At the end of each arm of a toy quadcopter, a housing closes the gear drive from below. It should come off alone, to give access to the gears.

Datum: rotor axis, x toward the body, arm seam z = 0; mm.

- Gear wheel: 25.9 diameter, z = −5.9 to −3.4. Shaft head below it: 4.6 diameter, down to −6.8.
- Motor axis x = 14.25. Its holder is 10.2 across from z = 10 to −2.5; its 3.8 pinion reaches −6.5.
- Drive carrier: 29 diameter rim resting at z = 8.6, with a 26.8 spigot down to z = 7.
- Lower arm, 8 wide and 3.7 deep, begins at x = 36.7.
- Upper arm, 8 wide, lies above the seam and takes both screws. The block on it that covers the motor has a round end, at the seam 6.4 in radius about x = 15.
- Two 1.4 × 6 screws from below, at x = 25.5 and 33, clamp tabs 5.1 wide with undersides at z = −1.1. Heads are 2.7 across.
- Cooling air passes down beside the motor and must get out.
- Load: the 12 g drive, in falls from 1 m.
- 400,000 a year.

The wheel sets the size. A drum 29 mm across with 1 mm walls leaves about 0.4 mm round the teeth and matches the carrier's rim. The carrier's spigot enters its open top with 0.1 mm of play, which centres the two.

A lobe on the body side carries the outline on around the motor. The drum's wall is cut away above the seam, where the motor's holder passes through it.

The cup also includes the arm's underside as far as x = 36.5. Both screws then lie in this piece, and it drops off when they are out. Solid seats rise to the two tabs, with wells for the heads and 1 mm of plastic between head and tab.

The floor is open in a ring from 5 to 11 mm radius, crossed by four spokes 3 mm wide, so the air can leave. There are also holes under the shaft and the motor.

ABS, injection moulded in two mould halves; the drum has 0.6° of draft. On both sides of the holder's gap a strip of the drum's outside, about 1 mm wide, stands over the lobe's top, where only the upper half can form it. With the drum's own draft it would lean out by 0.09 mm and catch that half. So the outside leans inward there, by 0.6° from the seam up, which leaves the wall about 0.8 mm thick at the rim.

The model, in CadQuery:

```python
"""Pod cup."""

import math
import cadquery as cq

WALL = 1.0
BELLY_DRAFT = 4
PLAY = 0.1
LIP_HEIGHT = 1
LOWER_WALL = 1.1
BELLY = -5
ARM_HALF_WIDTH = 4
ARM_START = 17
ARM_BOTTOM = ((20, -2.7), (58, BELLY))
ARM_SCREWS = (25.5, 33)
POD_R = 14.5
POD_BOTTOM = -8.6
POD_TOP = 8.6
POD_DRAFT = 0.6
TOWER_SHAFT_R = 5.7
TOWER_MOTOR_R = 6.4
TOWER_LENGTH = 15
CUP_END = 36.5  # the cup carries the underside of the arm this far, so that it comes off alone
LUG_THICKNESS = 1.1
CUP_VENTS, CUP_SPOKE = (5, 11), 3
MODULE = 0.3
PINION_TEETH, WHEEL_TEETH = 10, 85
GEAR_CENTRES = MODULE * (PINION_TEETH + WHEEL_TEETH) / 2
SLEEVE_R = 5.1
CLEARANCE = 1.7
WELL = 3.1
ARM_SCREW_SEAT = -LUG_THICKNESS - WALL


def slope(angle):
    return math.tan(math.radians(angle))


def along(line, x):
    """The height at x of the straight line through two points."""
    (x0, z0), (x1, z1) = line
    return z0 + (z1 - z0) * (x - x0) / (x1 - x0)


def level(z, x=0):
    return cq.Workplane("XY", origin=(x, 0, z))


def drum(r, z0, z1):
    """A round drum of radius r at z0, which narrows toward z1."""
    height = abs(z1 - z0)
    r1 = r - height * slope(POD_DRAFT)
    low, high = (r, r1) if z1 > z0 else (r1, r)
    return cq.Workplane(obj=cq.Solid.makeCone(low, high, height, cq.Vector(0, 0, min(z0, z1))))


def pad(x0, x1, half, z0, z1, draft=0):
    """A rib, pad or pocket with that rectangle at z0."""
    return level(z0, (x0 + x1) / 2).rect(x1 - x0, 2 * half).extrude(z1 - z0, taper=draft)


def lobe_plan(plane, inset):
    """The cup's lobe, which carries on down the round end of the upper arm's block over the motor."""
    r0, r1 = TOWER_SHAFT_R - inset, TOWER_MOTOR_R - inset
    s = (r0 - r1) / TOWER_LENGTH
    c = math.sqrt(1 - s * s)
    return (
        plane.moveTo(r0 * s, r0 * c)
        .threePointArc((-r0, 0), (r0 * s, -r0 * c))
        .lineTo(TOWER_LENGTH + r1 * s, -r1 * c)
        .threePointArc((TOWER_LENGTH + r1, 0), (TOWER_LENGTH + r1 * s, r1 * c))
        .close()
    )


def lower_arm(inset, end):
    """The outside of the arm's lower half, or the room within it, which reaches up past the seam."""
    half = ARM_HALF_WIDTH - inset * LOWER_WALL
    top = inset * (LIP_HEIGHT + 2 * PLAY)
    side = (
        cq.Workplane("XZ")
        .polyline([(0, along(ARM_BOTTOM, 0) + inset), (end, along(ARM_BOTTOM, end) + inset), (end, 2), (0, 2)])
        .close()
        .extrude(12, both=True)
    )
    arm = pad(ARM_START, end + 1, half, top, BELLY - 1, BELLY_DRAFT).intersect(side)
    if not inset:
        arm = arm.faces("<Z").edges("not |Y").chamfer(0.5)
    return arm


def cup_skin(inset):
    bottom, top = POD_BOTTOM + inset, inset / 2
    lobe = lobe_plan(level(bottom), inset + (top - bottom) * slope(3))
    lobe = lobe_plan(lobe.workplane(offset=top - bottom), inset).loft(ruled=True)
    skin = drum(POD_R - inset, POD_TOP + inset, bottom).union(lobe)
    if not inset:
        skin = skin.faces("<Z").edges().chamfer(0.4)
    return skin


def sleeve_gap():
    """Where the motor's sleeve passes the cup's wall."""
    return pad(10, TOWER_LENGTH + 2, SLEEVE_R + 0.55, POD_TOP + 1, 0, 2)


def gap_sides():
    """What comes off the drum's outside beside the gap: over the lobe only the upper mould half can form it, so it leans inward from the seam up."""
    waste = pad(10, POD_R + 1, TOWER_MOTOR_R + 0.4, POD_TOP + 1, 0, 2)
    return waste.cut(drum(POD_R - PLAY, 0, POD_TOP + 2))


def cup_vents():
    vents = (
        level(POD_BOTTOM)
        .circle(CUP_VENTS[1])
        .circle(CUP_VENTS[0])
        .extrude(WALL)
        .cut(level(POD_BOTTOM - 1).rect(2 * POD_R, CUP_SPOKE).extrude(WALL + 2))
        .cut(level(POD_BOTTOM - 1).rect(CUP_SPOKE, 2 * POD_R).extrude(WALL + 2))
    )
    return vents.edges("|Z").fillet(1)


def make_pod_cup():
    screws = [(x, 0) for x in ARM_SCREWS]
    seats = (
        level(BELLY)
        .pushPoints(screws)
        .rect(5, 2 * (ARM_HALF_WIDTH - WALL / 2))
        .extrude(-LUG_THICKNESS - BELLY)
        .intersect(lower_arm(WALL / 2, CUP_END + 1))
    )
    return (
        lower_arm(0, CUP_END)
        .union(cup_skin(0))
        .cut(lower_arm(WALL, CUP_END + 1))
        .cut(cup_skin(WALL))
        .cut(sleeve_gap())
        .cut(gap_sides())
        .union(seats)
        .cut(level(BELLY).pushPoints(screws).circle(WELL / 2).extrude(ARM_SCREW_SEAT - BELLY))
        .cut(level(BELLY).pushPoints(screws).circle(CLEARANCE / 2).extrude(-BELLY))
        .cut(cup_vents())  # the rotor's wash passes the motor and leaves here
        .cut(level(POD_BOTTOM).circle(3).extrude(WALL))
        .cut(level(POD_BOTTOM, GEAR_CENTRES + 1).circle(2.5).extrude(WALL))
    )


result = make_pod_cup()
```
